- Floor stand of a painting robot; carries the slewing reducer and the connectors. Datum: floor at the slewing axis, +y rearward.
- Floor: M12 bolts at (±180, ±138), (±138, ±180).
- Reducer: Ø160 spigot, face z 174; nine M10 on Ø125, first at +x; Ø8 pin 20° forward of +x. Clear Ø270 above z 184.
- Turret: Ø356 disc from z 261.
- Cable tube: Ø48; four M5 on Ø62, from below.
- Stop block: 72 × 44, R9, centre y 203, foot z 238; four M8 on 52 × 22.
- Connector panel: 186 × 200 at y 302, centre z 128; eight M5 on 168 × 182.
- Floor lid: Ø368, seat z 8; twelve M5 on Ø356.
- Harness clamp: y 186, z 92; two M5, 62 apart.
- Earth lead: M6 in the same face, x −14, z 56, on bare metal.
- Grease drain: M10 × 1 through the deck, x −44; a hose leads from it to another M10 × 1, through the wall at −x, z 60.
- Zero gauge: Ø4 pin at −x, z 254.5; its second pin enters the turret 12 higher.
- Loads: 3 kN·m tilting; 41 kN sideways on the block.
- Wet overspray; 300 yearly.

The bolts stand far out and the reducer sits 174 mm up, so I join them with a drum, Ø356 at the top like the turret, with a 10 mm wall. A deck closes it, 18 mm thick under the reducer, and six 8 mm gussets below carry the tilting moment into the wall.

The foot is 418 mm square and 17 mm thick, 20 at the corners. It is relieved by 4 mm under the middle of each side, so it stands on its corners, next to the bolts.

The stop block sinks 8 mm into a pocket. Less a 0.5 mm chamfer, its end then bears 41 kN / (44 × 7.5) = 124 MPa, and its screws are spared the shear.

A box behind the drum holds the connectors. Drum, box and rooms in one piece call for a casting with cores. At 300 a year that means sand, in A356-T6, with 1° of draft. A Ø8 hole just above the deck lets water out.

CAD program (CadQuery, mm):

```python
"""Base."""

import math
import cadquery as cq

DRAFT = 1
SLOPE = math.tan(math.radians(DRAFT))
LEAD = 0.5  # lead-in of bores and spigots
PAD = 3  # machined pads stand this far above the cast face
PITCH = {5: 0.8, 6: 1, 8: 1.25}
CLEARANCE = {10: 11}
DOWEL_D = 8
ZERO_D, ZERO_DEPTH, ZERO_PITCH = 4, 5, 12  # a pair of holes across each joint's seam, which a two-pin gauge enters at the axis's zero
ZERO_ANGLE = 180
PLUG_M = 10
FOOT_W, FOOT_R, FOOT_T, FOOT_PAD_T, FOOT_PAD_FROM, FOOT_RELIEF, FOOT_RELIEF_W, FOOT_RAMP, FOOT_EDGE = 418, 52, 17, 20, 112, 4, 130, 10, 2.5
ANCHOR_A, ANCHOR_B, ANCHOR_D, ANCHOR_SINK = 180, 138, 14, (28, 1.5)
BASE_R, BASE_TOP, BASE_WALL, BASE_FLARE = 178, 260, 10, 10
BOX_W, BOX_Y, BOX_Z0, BOX_Z1, BOX_WALL, BOX_BLEND = 214, 308, 14, 244, 8, 20
BOX_R = 8
DECK_Z0, DECK_Z1, DECK_PAD_D, GUSSET_T, GUSSET_H = 159, 174, 180, 8, 60
PANEL_Y, PANEL_Z, PANEL_W, PANEL_H, PANEL_R, PANEL_RIM, PANEL_WALL = 302, 128, 186, 200, 11, 18, 13
BULKHEAD_Y, RUN_Z, RUN_BORE, RELIEF_SIZE, RELIEF_PITCH, BASE_EARTH = 186, 92, 48, (76, 52, 14), 62, (-14, 36)
FLOOR_LID_D, FLOOR_LID_SUNK, FLOOR_LID_PCD = 368, 8, 356
STOP_Y = 203
STOP_W = 72
STOP_L = 44
STOP_R = 9
STOP_SUNK = 8
STOP_PITCH = (52, 22)
DRAIN_R, DRAIN_Z, DRAIN_BOSS_X, WEEP_D = 44, 60, -160, 8  # J1's grease drain, and the hole that drains the well
DISC_Z0 = 261
RV1_CARRIER, RV1_CARRIER_PCD, RV1_CARRIER_SCREWS = 160, 125, 9  # the J1 reducer's carrier
J1_SEAL = (48, 62, 8)
J1_TUBE_PCD = 62

FOOT_DRUM_R = BASE_R + (BASE_TOP - FOOT_T) * SLOPE
DECK_UNDER, STOP_Z = DECK_Z0 - PAD, BOX_Z1 + 2


def far(x, y=0, z=0):
    """A plane that looks toward -x; its own axes are y and -z."""
    return cq.Workplane(cq.Plane((x, y, z), (0, 1, 0), (-1, 0, 0)))


def rear(y, z=0):
    """A plane that looks toward +y; its own axes are x and -z."""
    return cq.Workplane(cq.Plane((0, y, z), (1, 0, 0), (0, 1, 0)))


def top(z, x=0, y=0):
    return cq.Workplane(cq.Plane((x, y, z), (1, 0, 0), (0, 0, 1)))


def under(z, x=0, y=0):
    """A plane that looks down; its own axes are x and -y."""
    return cq.Workplane(cq.Plane((x, y, z), (1, 0, 0), (0, 0, -1)))


def polar(r, angle):
    return r * math.cos(math.radians(angle)), r * math.sin(math.radians(angle))


def ring_of(pcd, count, start=0):
    return [polar(pcd / 2, start + 360 * k / count) for k in range(count)]


def corners(w, h):
    return [(i * w / 2, j * h / 2) for i, j in ((1, 1), (-1, 1), (-1, -1), (1, -1))]


def rim_spots(w, h, rim):
    """Eight screws round an oblong lid."""
    return [(i * (w - rim) / 2, j * (h - rim) / 2) for i in (-1, 0, 1) for j in (-1, 0, 1) if i or j]


def block(x, y, z, r, axis="Z"):
    """A block between the limits in x, y and z, with its edges along the axis rounded."""
    return (
        cq.Workplane(origin=(x[0], y[0], z[0]))
        .box(x[1] - x[0], y[1] - y[0], z[1] - z[0], centered=False)
        .edges("|" + axis)
        .fillet(r)
    )


def rod(d, z0, z1):
    return cq.Workplane(origin=(0, 0, z0)).circle(d / 2).extrude(z1 - z0)


def turned(section):
    """The section (radius, height) turned about the z axis."""
    return cq.Workplane("XZ").polyline(section).close().revolve(360, (0, 0), (0, 1))


def tapped(body, face, spots, m, grip):
    """Blind threads for screws that go in by grip."""
    depth = math.ceil(grip + 1.5 * PITCH[m])
    core = round(m - PITCH[m] + 0.001, 1)
    return (
        body.copyWorkplane(face)
        .pushPoints(spots).hole(m, depth)
        .pushPoints(spots).hole(core, depth + 2 * PITCH[m])
    )


def base_drum(inset=0, z0=0, z1=BASE_TOP):
    r = BASE_R - inset
    return turned([(0, z0), (r + (BASE_TOP - z0) * SLOPE, z0), (r + (BASE_TOP - z1) * SLOPE, z1), (0, z1)])


def stop_pad(z0, z1):
    return block((-STOP_W / 2 - 6, STOP_W / 2 + 6), (BASE_R - BASE_WALL + 2, STOP_Y + STOP_L / 2 + 6), (z0, z1), 6)


def panel_block(inset, y0, y1):
    w, h = PANEL_W / 2 - inset, PANEL_H / 2 - inset
    return block((-w, w), (y0, y1), (PANEL_Z - h, PANEL_Z + h), max(PANEL_R - inset, 6), "Y")


def foot(t):
    return block((-FOOT_W / 2, FOOT_W / 2), (-FOOT_W / 2, FOOT_W / 2), (0, t), FOOT_R)


def connector_box():
    """The connector box. Its sides sweep into the drum."""
    r, half = FOOT_DRUM_R - 0.2, BOX_W / 2
    blend_x = half + BOX_BLEND
    blend_y = math.sqrt((r + BOX_BLEND) ** 2 - blend_x ** 2)
    touch_x, touch_y = blend_x * r / (r + BOX_BLEND), blend_y * r / (r + BOX_BLEND)
    return (
        cq.Workplane(origin=(0, 0, BOX_Z0))
        .moveTo(-touch_x, touch_y)
        .threePointArc((0, -r), (touch_x, touch_y))
        .tangentArcPoint((half, blend_y), relative=False)
        .lineTo(half, BOX_Y - BOX_R)
        .tangentArcPoint((half - BOX_R, BOX_Y), relative=False)
        .lineTo(-half + BOX_R, BOX_Y)
        .tangentArcPoint((-half, BOX_Y - BOX_R), relative=False)
        .lineTo(-half, blend_y)
        .tangentArcPoint((-touch_x, touch_y), relative=False)
        .close()
        .extrude(BOX_Z1 - BOX_Z0, taper=DRAFT)
        .faces(">Z").edges().fillet(3)
    )


def base_skin():
    flare, half = FOOT_DRUM_R + BASE_FLARE + 1, FOOT_RELIEF_W / 2
    skin = foot(FOOT_T).faces(">Z").edges().fillet(FOOT_EDGE)
    pad = (
        block((FOOT_PAD_FROM, FOOT_W), (FOOT_PAD_FROM, FOOT_W), (0, FOOT_PAD_T), 22)
        .intersect(foot(FOOT_PAD_T))
        .faces(">Z").edges().fillet(FOOT_EDGE)
    )
    for k in range(4):
        skin = skin.union(pad.rotate((0, 0, 0), (0, 0, 1), 90 * k))
    relief = (
        cq.Workplane("XZ")
        .polyline([(half + FOOT_RAMP, 0), (half, FOOT_RELIEF), (-half, FOOT_RELIEF), (-half - FOOT_RAMP, 0)])
        .close()
        .extrude(FOOT_W, both=True)
        .edges("|Y").edges(">Z").fillet(10)
    )
    skin = skin.cut(relief).cut(relief.rotate((0, 0, 0), (0, 0, 1), 90))
    drum = (
        turned([(0, BOX_Z0), (flare, BOX_Z0), (flare, FOOT_T), (FOOT_DRUM_R, FOOT_T), (BASE_R, BASE_TOP), (0, BASE_TOP)])
        .edges("%CIRCLE").edges(cq.selectors.RadiusNthSelector(1)).fillet(BASE_FLARE)
    )
    return skin.union(drum).union(connector_box()).union(stop_pad(BOX_Z1 - 1, STOP_Z))


def base_well():
    """The room over the deck, in which the J1 reducer stands."""
    return (
        base_drum(BASE_WALL, DECK_Z1, BASE_TOP + 1)
        .faces("<Z").edges().fillet(5)
        .cut(rod(DECK_PAD_D, DECK_Z0, DECK_Z1 + PAD))
    )


def base_cellar():
    """The room under the deck, with its gussets."""
    cellar = (
        base_drum(BASE_WALL, -1, DECK_Z0)
        .faces(">Z").edges().fillet(5)
        .cut(rod(RV1_CARRIER_PCD + 24, DECK_UNDER, DECK_Z1))
        .cut(cq.Workplane("YZ", origin=(-BASE_R, 0, DRAIN_Z)).circle(PLUG_M).extrude(BASE_R + DRAIN_BOSS_X))
    )
    gusset = (
        cq.Workplane("XZ")
        .polyline([(80, DECK_Z0 + 1), (BASE_R + 9, DECK_Z0 + 1), (BASE_R + 9, DECK_Z0 - GUSSET_H)])
        .close()
        .extrude(GUSSET_T / 2, both=True)
    )
    for k in range(6):
        cellar = cellar.cut(gusset.rotate((0, 0, 0), (0, 0, 1), 60 * k))
    return cellar


def base_room():
    """The room in the connector box."""
    inner = BOX_W / 2 - BOX_WALL - 3
    room = (
        block((-inner, inner), (0, PANEL_Y - PANEL_WALL), (BOX_Z0 + BOX_WALL, BOX_Z1 - BOX_WALL), 6)
        .faces("<Z or >Z").edges().fillet(4)
        .cut(base_drum())
        .cut(stop_pad(STOP_Z - STOP_SUNK - 8, STOP_Z))
    )
    for u in (-STOP_PITCH[0] / 2, STOP_PITCH[0] / 2):
        room = room.cut(block((u - 8, u + 8), (BASE_R - BASE_WALL, STOP_Y + STOP_L / 2), (STOP_Z - STOP_SUNK - 29, STOP_Z), 6))
    bulkhead = block(
        (-RELIEF_SIZE[0] / 2 - 2, RELIEF_SIZE[0] / 2 + 2),
        (BULKHEAD_Y - 20, BULKHEAD_Y),
        (RUN_Z - BASE_EARTH[1] - 10, RUN_Z + RELIEF_SIZE[1] / 2 + 2),
        8, "Y",
    )
    run = cq.Workplane("XZ", origin=(0, BULKHEAD_Y + 1, RUN_Z)).circle(RUN_BORE / 2).extrude(26)
    return room.cut(bulkhead).union(run).union(panel_block(PANEL_RIM, PANEL_Y - PANEL_WALL - 1, PANEL_Y + 10))


def zero_hole():
    """In the drum's rim, at J1's zero."""
    r, core = ZERO_D / 2, ZERO_D - 0.2
    drilled = ZERO_DEPTH + 0.5
    return (
        cq.Workplane("XZ", origin=(BASE_R + LEAD, 0, (BASE_TOP + DISC_Z0 - ZERO_PITCH) / 2))
        .polyline([(0, 0), (0, r), (-ZERO_DEPTH, r), (-ZERO_DEPTH, core / 2), (-drilled, core / 2), (-drilled - 0.3 * core, 0)])
        .close()
        .revolve(360, (0, 0), (1, 0))
        .rotate((0, 0, 0), (0, 0, 1), ZERO_ANGLE)
    )


part = base_skin().cut(base_well()).cut(base_room()).cut(base_cellar())

# seats of the panel and the stop
part = part.cut(panel_block(-1, PANEL_Y, PANEL_Y + 10))
part = part.cut(block((-STOP_W / 2, STOP_W / 2), (STOP_Y - STOP_L / 2, STOP_Y + STOP_L / 2), (STOP_Z - STOP_SUNK, STOP_Z), STOP_R))

# bores for the carrier, the tube and the floor lid
carrier_r, carrier_z = RV1_CARRIER / 2, DECK_Z1 + PAD
tube_r = J1_SEAL[0] / 2
part = (
    part
    .cut(turned([(0, DECK_Z1), (carrier_r, DECK_Z1), (carrier_r, carrier_z - LEAD), (carrier_r + LEAD, carrier_z), (0, carrier_z)]))
    .cut(turned([(0, DECK_UNDER), (tube_r + LEAD, DECK_UNDER), (tube_r, DECK_UNDER + LEAD), (tube_r, DECK_Z1 + 1), (0, DECK_Z1 + 1)]))
    .cut(rod(FLOOR_LID_D + 2, 0, FLOOR_LID_SUNK))
)

# anchor holes
part = (
    part.copyWorkplane(top(FOOT_PAD_T))
    .pushPoints(corners(2 * ANCHOR_A, 2 * ANCHOR_B) + corners(2 * ANCHOR_B, 2 * ANCHOR_A))
    .cboreHole(ANCHOR_D, *ANCHOR_SINK, FOOT_PAD_T)
)

# through the deck: carrier screws, dowel and grease drain
deck_t = DECK_Z1 - DECK_UNDER
part = (
    part.copyWorkplane(under(DECK_UNDER))
    .pushPoints(ring_of(RV1_CARRIER_PCD, RV1_CARRIER_SCREWS)).hole(CLEARANCE[10], deck_t)
    .pushPoints([polar(RV1_CARRIER_PCD / 2, 180 / RV1_CARRIER_SCREWS)]).hole(DOWEL_D, deck_t)
    .pushPoints([(-DRAIN_R, 0)]).hole(PLUG_M, deck_t)
)

# threads
part = tapped(part, under(DECK_UNDER), ring_of(J1_TUBE_PCD, 4, 45), 5, 11)
part = tapped(part, rear(BULKHEAD_Y, RUN_Z), [BASE_EARTH], 6, 9)
part = tapped(part, rear(BULKHEAD_Y, RUN_Z), ring_of(RELIEF_PITCH, 2), 5, 11)
part = tapped(part, under(FLOOR_LID_SUNK), ring_of(FLOOR_LID_PCD, 12, 15), 5, 8)
part = tapped(part, top(STOP_Z - STOP_SUNK, 0, STOP_Y), corners(*STOP_PITCH), 8, 18.5)
part = tapped(part, rear(PANEL_Y, PANEL_Z), rim_spots(PANEL_W, PANEL_H, PANEL_RIM), 5, 6.5)

# through the drum's wall: drain port and weep hole
part = (
    part.copyWorkplane(far(-FOOT_DRUM_R, 0, DRAIN_Z))
    .pushPoints([(0, 0)]).hole(PLUG_M, FOOT_DRUM_R + DRAIN_BOSS_X)
    .copyWorkplane(far(-FOOT_DRUM_R, 0, DECK_Z1 + WEEP_D / 2 + LEAD))
    .pushPoints([(0, 0)]).hole(WEEP_D, 2 * BASE_WALL)
)

result = part.cut(zero_hole())
```
